A gearmotor turns a disc brush, which users change by hand. The hub joins the two, and the machine lowers it on to a brush that lies on the floor, out of sight.

Datum: the shoulder of the motor's shaft, which points down.

- Shaft: 20 mm, ending 37 mm below the shoulder, with a 6 mm key from 4 to 32 mm and an M8 thread in its end. A washer of 30 mm fits that screw.
- Brush: bore 58.6 mm. Three windows at 120 degrees, 59 degrees wide and 92 mm across, let the lugs in from above. The brush locks by a twist of 60 degrees, which brings the lugs along slots, between 32 and 38 mm below the shoulder, to the slots' ends. There the slots' roof has seats 2 mm deep and 36.6 degrees wide, into which the lugs rise when the brush is lifted. Up to 72 mm across, the seats are 58.6 degrees wide, and the slots end in line with them, to clear fillets at the lugs' roots.
- It must find the bore from 8 mm off centre.
- Torque: 22 N m, 45 at peak.
- Lifted, the 2.9 kg brush hangs on the hub.
- Dirty water and detergent, constantly.
- 400 a year.

Finding the brush blind asks for a cone. The hub's nose starts at 40 mm, so it enters the 58.6 mm bore from up to 9 mm off centre, and widens to a 57.6 mm pilot that centres the brush within 0.5 mm. Only then do the lugs meet their windows, and their lower edges are chamfered by 2 mm.

Nearly everything is round, so I turn it from stainless steel 304 and then mill away the flange between the lugs. Three lugs remain, 6 mm thick, 36 degrees wide and 90 mm across. At 45 N m each pushes with about 370 N at a mean radius of 40.5 mm, which is little for its size.

The keyway is broached. The peak torque puts 4.5 kN on the key, roughly 80 MPa on its flank, which this steel bears.

A recess of 32 mm in the nose hides the washer and the screw. 
Aluminium would be lighter and easier to cut, but anodising by 10 µm protects it only against nearly neutral water: alkaline floor cleaners dissolve the film and then the alloy. Stainless steel 304 withstands them without a coating. The hub weighs about 0.87 kg in it, against 0.29 kg in aluminium. Where water creeps in, this steel makes a plain steel shaft rust faster, so the shaft is greased before the hub goes on, but not its thread, which takes thread lock.

CAD program (build123d, mm):

```python
"""Brush hub, of stainless steel 304. Its z points up from the floor, and the shoulder of the motor's shaft lies at z = 94."""

import math
from build123d import *

CUT = Mode.SUBTRACT


def sin(degrees):
    return math.sin(math.radians(degrees))


def cos(degrees):
    return math.cos(math.radians(degrees))


def tan(degrees):
    return math.tan(math.radians(degrees))


def level(z):
    """Sketch plane for (x, y); it faces up."""
    return Plane.XY.offset(z)


def polar(radius, angle):
    return radius * cos(angle), radius * sin(angle)


def outline(*corners):
    """A face with these corners, each (u, v) or (u, v, radius)."""
    points, stops, edges = [Vector(c[0], c[1]) for c in corners], [], []
    for before, here, after, corner in zip(points[-1:] + points, points, points[1:] + points[:1], corners):
        if len(corner) < 3 or not corner[2]:
            stops.append([here])
            continue
        a, b = (before - here).normalized(), (after - here).normalized()
        half = a.get_angle(b) / 2
        leg, sag = corner[2] / tan(half), corner[2] / sin(half) - corner[2]
        stops.append([here + a * leg, here + (a + b).normalized() * sag, here + b * leg])
    for stop, following in zip(stops, stops[1:] + stops[:1]):
        if len(stop) == 3:
            edges.append(Edge.make_three_point_arc(*stop))
        if (following[0] - stop[-1]).length > 1e-6:
            edges.append(Edge.make_line(stop[-1], following[0]))
    face = Face(Wire(edges))
    return face if face.normal_at().Z > 0 else -face


def patch(u0, u1, v0, v1, radius=0):
    return outline((u0, v0, radius), (u1, v0, radius), (u1, v1, radius), (u0, v1, radius))


def sector(inner, outer, start, end):
    """Part of a ring between two angles."""
    a, b = ([polar(r, angle) for angle in (start, (start + end) / 2, end)] for r in (outer, inner))
    return Face(Wire([Edge.make_three_point_arc(*a), Edge.make_line(a[2], b[2]), Edge.make_three_point_arc(*b[::-1]), Edge.make_line(b[0], a[0])]))


def lathe(*corners):
    """Half a section, as (radius, z), to revolve about z."""
    return Plane.XZ * outline(*corners)


KEY_W = 6
BRUSH_SHAFT, HUB_D, HUB_Z, HUB_TOP, LUG_R, LUG_T, LUG_ANGLES, LUG_SPAN = 20, 56, 56, 94, 45, 6, (0, 120, 240), 36
PILOT_D = 57.6
NOSE_D = 40
NOSE_Z = 40
LUG_CHAMFER = 2
HUB_BORE, HUB_KEYWAY = BRUSH_SHAFT, BRUSH_SHAFT / 2 + 2.8


def hub_gap(angle):
    """What is milled away between two lugs."""
    start, end, root = angle + LUG_SPAN / 2, angle + 120 - LUG_SPAN / 2, HUB_D / 2 + 1
    gap = sector(root, LUG_R + 15, start, end)
    return gap.fillet_2d(6, [v for v in gap.vertices() if math.hypot(v.X, v.Y) < root + 1])


bore, seat, pilot, lugs = HUB_BORE / 2, 16, PILOT_D / 2, HUB_Z + LUG_T
with BuildPart() as hub:
    revolve(lathe((bore, HUB_Z), (seat, HUB_Z), (seat, NOSE_Z), (NOSE_D / 2, NOSE_Z), (pilot, HUB_Z - 4), (pilot, HUB_Z), (LUG_R - LUG_CHAMFER, HUB_Z), (LUG_R, HUB_Z + LUG_CHAMFER),
                  (LUG_R, lugs), (HUB_D / 2, lugs), (HUB_D / 2, HUB_TOP), (bore, HUB_TOP)), Axis.Z)
    for a in LUG_ANGLES:
        extrude(level(HUB_Z) * hub_gap(a), amount=LUG_T, mode=CUT)
    extrude(level(HUB_Z) * patch(0, HUB_KEYWAY, -KEY_W / 2, KEY_W / 2), amount=HUB_TOP - HUB_Z, mode=CUT)  # DIN 6885 keyway

result = hub.part
```
